- Closes the battery pocket in the underside of a robot vacuum. The owner opens it with an ordinary screwdriver.
- Datum: middle of the pocket's front edge, on the underside; y to the rear, z up into the robot; mm.
- Pocket: 20.4 wide, 80 long. A ledge at z 1.6, 2.4 wide, runs along its sides and rear, and on round the screw as a round-ended bay 8.8 wide.
- Front edge: a lip 3.1 thick, with a free window 9.7 wide above it.
- Screw: 2.2 × 6.5, head 4.2 across and 1.83 high, into a boss at y 85.5 whose face is at z 3.4, in a round recess 8.2 across.
- Cell: 18.4 across, 40 g, lies on the door.
- Nothing may stand below the underside, which runs 7 above the floor.
- Yearly need: 200,000.

One screw is quickest for the owner, so the front end is held by a hook. A tab 9 mm wide reaches 1.4 mm over the lip, with 0.1 mm of play. The door goes in tilted by about 5 degrees, tab first, and swings shut.

The plate is ABS, 1.6 mm thick to lie flush on the ledge, and overlaps the pocket by 2 mm at the sides and rear. Its load is only the cell's 0.4 N.

At the rear it runs out into a rounded ear for the screw. The head needs 1.83 mm of depth, which is more than the plate has. So a round post rises to the boss at 3.4 mm, and the head sits in a recess 1.9 mm deep, clear of the floor. That leaves 1.5 mm of plastic under the head.

The tab lies wholly ahead of the plate's front edge, so it is no undercut: the cavity can reach up under it, and the mould needs no slide.

The part in CadQuery (millimetres):

```python
"""Battery door, drawn in its place in the robot: the brief's datum is at x -89, y -43, z 7."""

import math
import cadquery as cq

THIN = 1.5  # wall of the inner mouldings
DRAFT = 0.7
UNDER_Z = 7
SMALL = dict(d=2.2, length=6.5, pilot=1.8, clear=2.6, boss=4.6, head=4.2, high=1.83)
CELL_X = -89
POCKET_W = 20.4
POCKET_FRONT_Y = -43
POCKET_REAR_Y = 37
DOOR_T, DOOR_LAP, DOOR_TAB_W, DOOR_EAR_R, DOOR_SEAT_Z = 1.6, 2, 9, 4, 8.9
DOOR_SCREW = (CELL_X, 42.5)


def lean(high, slope=DRAFT):
    """How far a drafted wall moves over that height."""
    return abs(high) * math.tan(math.radians(slope))


DOOR_EAR_Z = DOOR_SEAT_Z + THIN

top, tab_z, end = UNDER_Z + DOOR_T, UNDER_Z + DOOR_T + THIN + 0.1, POCKET_FRONT_Y

plate = (
    cq.Workplane("XY", origin=(CELL_X, end + 0.3, UNDER_Z))
    .box(POCKET_W + 2 * DOOR_LAP, POCKET_REAR_Y + DOOR_LAP - end - 0.3, DOOR_T, centered=(True, False, False))
    .edges("|Z")
    .fillet(1.5)
)

ear_y = POCKET_REAR_Y - DOOR_EAR_R
ear = (
    cq.Workplane("XY", origin=(CELL_X, (ear_y + DOOR_SCREW[1]) / 2, UNDER_Z))
    .slot2D(DOOR_SCREW[1] - ear_y + 2 * DOOR_EAR_R, 2 * DOOR_EAR_R, 90)
    .extrude(DOOR_T)
)

tab = (
    cq.Workplane("YZ", origin=(CELL_X - DOOR_TAB_W / 2, 0, 0))
    .polyline([
        (end + 0.3, top),
        (end + 2.4, top),
        (end + 2.2, tab_z + DOOR_T),
        (end - 1.4, tab_z + DOOR_T),
        (end - 1.4, tab_z),
        (end + 0.3, tab_z),
    ])
    .close()
    .extrude(DOOR_TAB_W)
)

post = (
    cq.Workplane("XY", origin=(*DOOR_SCREW, top))
    .circle(DOOR_EAR_R - 0.3 + lean(DOOR_EAR_Z - top))
    .extrude(DOOR_EAR_Z - top, taper=DRAFT)
)

door = (
    plate.union(ear)
    .union(tab)
    .union(post)
    .faces("<Z")
    .workplane(origin=(*DOOR_SCREW, UNDER_Z))
    .cboreHole(SMALL["clear"], SMALL["head"] + 0.6, DOOR_SEAT_Z - UNDER_Z)
)

result = door
```
